Halfway along a robot's upper arm, three lines must be held side by side under the arm's cover: a 50 mm hose, a 22 mm motor cable and a 10 mm signal cable. The arm has a rib there, 32 mm wide. Measured from the rib's top and middle, the hose's centre lies 35 mm out and 45 mm to one side, the motor cable's 15 mm out and 45 mm to the other side, and the signal cable's 5 mm out and 75 mm to that side. The inside of the cover lies 117 mm above the rib's top, and people may lean on it. The rib has one M8 thread on its middle. A hose clamp close by takes all pull, and the lines must not chafe. The yearly need is 120.

The lines are already laid when this piece goes on, so its three mouths open toward the arm. Each is 90 % as wide as its line: 45 mm for the hose, 19.8 mm for the motor cable and 9 mm for the signal cable. Acetal is smooth enough not to chafe the lines, but it hardly springs here: the arm beside the hose is 12 mm thick, and would take thousands of newtons to spread by 5 mm. So the lines must give way.

Each seat is just as wide as its line. A roomier seat of 26 mm wouldn't hold the motor cable: even a mouth of 85 % would be 22.1 mm wide, and the 22 mm cable would slip out again. Hose and cables give by a tenth as they snap in, and stay while the screw is fitted.

The outline is milled from 25 mm plate. The cutter runs out into the slot's two inner corners, which are drawn sharp, so that the rib's edges clear. A slot 34 mm wide and 13 mm deep sits astride the rib, so one M8 screw is enough and the saddle can't turn. The back stops 1.5 mm short of the cover, which comes to rest on it when somebody leans there.

From back to rib the piece is 115.5 mm high. A counterbore 57.5 mm deep, drilled into the edge, lets an ordinary 70 mm screw do the work. It leaves 5 mm of plastic on either side.

The part in CadQuery (millimetres):

```python
"""Saddle. The rib's top lies at y = -425 and its middle at z = 0; -y is out toward the cover, and x runs along the arm."""

import cadquery as cq

WALL = 3

CLEAR = {3: 3.4, 4: 4.5, 5: 5.5, 6: 6.6, 8: 9, 10: 11, 12: 13.5, 16: 17.5, 20: 22, 24: 25}  # ISO 273
SCREW_HEAD = {3: (5.5, 2.5), 4: (7, 3), 5: (8.5, 4), 6: (10, 5), 8: (13, 6), 10: (16, 8), 12: (18, 10), 16: (24, 14), 20: (30, 17)}  # ISO 4762: head, socket

ARM_COVER_FACE = -545
RIB_Y = -425
RIB_HALF = 16
ARM_LANES = {"hose": (-460, 45, 50), "motors": (-440, -45, 22), "signals": (-430, -75, 10)}  # y, z and diameter of what runs up the arm
SADDLE_T = 25
SADDLE_TOP = ARM_COVER_FACE + WALL + 1.5
SADDLE_BOLT = {"m": 8, "grip": 58}


def make_saddle():
    """Astride the rib: its mouths take the hose and the cables, and its back stays just clear of the cover."""
    foot = RIB_Y + 13
    saddle = (
        cq.Workplane("YZ")
        .polyline([(foot, -92), (foot, 82), (-500, 82), (SADDLE_TOP, 45), (SADDLE_TOP, -45), (-450, -92)])
        .close()
        .extrude(SADDLE_T / 2, both=True)
        .edges("|X and (not >Y) and (not <Y)")
        .fillet(15)
        .edges("|X and >Y")
        .fillet(4)
        .edges("|X and <Y")
        .fillet(10)
    )

    rib = (
        cq.Workplane("YZ")
        .center(RIB_Y, 0)
        .rect(-RIB_Y, 2 * (RIB_HALF + 1), centered=(False, True))
        .extrude(SADDLE_T / 2, both=True)
    )
    saddle = saddle.cut(rib)

    for y, z, d in ARM_LANES.values():
        lane = cq.Workplane("YZ").center(y, z)
        bore = lane.circle(d / 2).extrude(SADDLE_T / 2, both=True)
        mouth = (
            cq.Workplane("YZ")
            .center(y, z)
            .rect(100, 0.9 * d, centered=(False, True))  # the lines give by a tenth as they snap in
            .extrude(SADDLE_T / 2, both=True)
        )
        saddle = saddle.cut(bore).cut(mouth)

    m = SADDLE_BOLT["m"]
    sunk = RIB_Y - SADDLE_TOP - SADDLE_BOLT["grip"]
    return (
        saddle.copyWorkplane(cq.Workplane("XZ", origin=(0, SADDLE_TOP, 0)))
        .pushPoints([(0, 0)])
        .cboreHole(CLEAR[m], SCREW_HEAD[m][0] + 2, sunk)
    )


result = make_saddle()
```
